The front of a robotic mower rolls on two trailing casters. This part joins the wheel to its upright swivel pin.

Heights are from the ground; x is forward from the swivel axis, in mm.

- Swivel pin: 7.8 diameter, entering from below; its head is 14 across and 2.5 thick, with its upper face at z 76.
- Above: a plain bush with a 15 mm flange, face at z 86. The part turns against it. The pin runs in this bush and a second one higher up. When the mower is lifted, pin, part and wheel must drop 10 mm together, which a lift sensor detects.
- Wheel: 72 diameter, 30 wide, 32 over its hub; axis at x -20, z 36.
- Wheel axle: a 7.95 pin that must not turn in this part, with 40.6 between head and clip.
- Load: 110 N upward at the wheel when the mower drops off a kerb.
- Wet grass, mud and sun.
- 60,000 a year.

The hard case is the offset. The load of 110 N, 20 mm behind the pin, bends the pin's seat with 2.2 N·m. Over the 10 mm between head and bush this gives a peak pressure of about 17 MPa, so I take PA6-GF30 and mould it.

A 3.5 mm crown lies 4 mm above the wheel. On it stands a 15 mm boss that ends on the bush's flange, and ribs carry its moment out to the legs. The legs are 4 mm thick and stand 33 mm apart at the top. Draft opens that to nearly 34 at the axle, which leaves 0.9 mm beside each end of the wheel's hub.

Both pins are pressed into holes 0.06 mm small, so only the wheel turns on the axle and only the swivel pin turns in its bushes. The mould parts under the crown, and a side pin forms the axle's holes.

The part in CadQuery (millimetres):

```python
"""Caster fork. The stem stands at the origin."""

import math
import cadquery as cq

DRAFT = 1.5
SIDES = (-1, 1)
PRESS = 0.06  # how much smaller a moulded hole is than the pin in it

TRAIL = 20
ROLLER_R = 36
CROWN_Z, FORK_HALF, FORK_LEG, FORK_NOSE, FORK_TOP = 76, 20.5, 4, 12, 86
PIN_D = 7.95
STEM_D = 7.8  # 8 b11: the stem falls freely through its two pressed-in 8 mm bushes


def tan(degrees):
    return math.tan(math.radians(degrees))


def boss(at, d, tip, root, draft=1.0):
    """A round boss, d across at its tip."""
    h = tip - root
    return cq.Workplane("XY", origin=(*at, root)).circle(d / 2 + h * tan(draft)).extrude(h, taper=draft)


def rib(a, b, tip, root, thick):
    """A drafted rib from a to b, of that thickness at its tip."""
    dx, dy = b[0] - a[0], b[1] - a[1]
    return (
        cq.Workplane("XY", origin=((a[0] + b[0]) / 2, (a[1] + b[1]) / 2, root))
        .transformed(rotate=(0, 0, math.degrees(math.atan2(dy, dx))))
        .rect(math.hypot(dx, dy), thick + 2 * (tip - root) * tan(0.6))
        .extrude(tip - root, taper=0.6)
    )


rear, front, eye = -TRAIL - 12, FORK_NOSE, 9.5
middle, length = (rear + front) / 2, front - rear
bottom = ROLLER_R - eye - 1
side = [(rear - 2, CROWN_Z + 1), (front + 1.5, CROWN_Z + 1), (-TRAIL + eye - 3.5, bottom), (-TRAIL - eye, bottom)]

profile = (
    cq.Workplane("XZ")
    .polyline(side)
    .close()
    .extrude(-30)
    .edges(cq.selectors.NearestToPointSelector((side[2][0], 15, bottom)))
    .fillet(8)
    .edges(cq.selectors.NearestToPointSelector((side[3][0], 15, bottom)))
    .fillet(7)
)
leg = (
    cq.Workplane(cq.Plane(origin=(middle, FORK_HALF - FORK_LEG / 2, CROWN_Z), xDir=(1, 0, 0), normal=(0, 0, -1)))
    .rect(length, FORK_LEG)
    .extrude(CROWN_Z - 20, taper=0.6)
    .intersect(profile)
)

fork = (
    cq.Workplane("XY", origin=(middle, 0, CROWN_Z))
    .rect(length, 2 * FORK_HALF)
    .extrude(3.5, taper=DRAFT)
    .union(leg)
    .union(leg.mirror("XZ"))
    .union(boss((0, 0), 15, FORK_TOP, CROWN_Z + 1))
)
for x, y in [(0, FORK_HALF - 1), (rear + 3, FORK_HALF - 3)]:
    for s in SIDES:
        fork = fork.union(rib((0, 0), (x, s * y), FORK_TOP - 2, CROWN_Z + 1, 2))

stem_hole = cq.Workplane("XY", origin=(0, 0, CROWN_Z)).circle((STEM_D - PRESS) / 2).extrude(FORK_TOP - CROWN_Z)
pin_hole = cq.Workplane("XZ", origin=(-TRAIL, 0, ROLLER_R)).circle((PIN_D - PRESS) / 2).extrude(30, both=True)

result = fork.cut(stem_hole).cut(pin_hole)
```
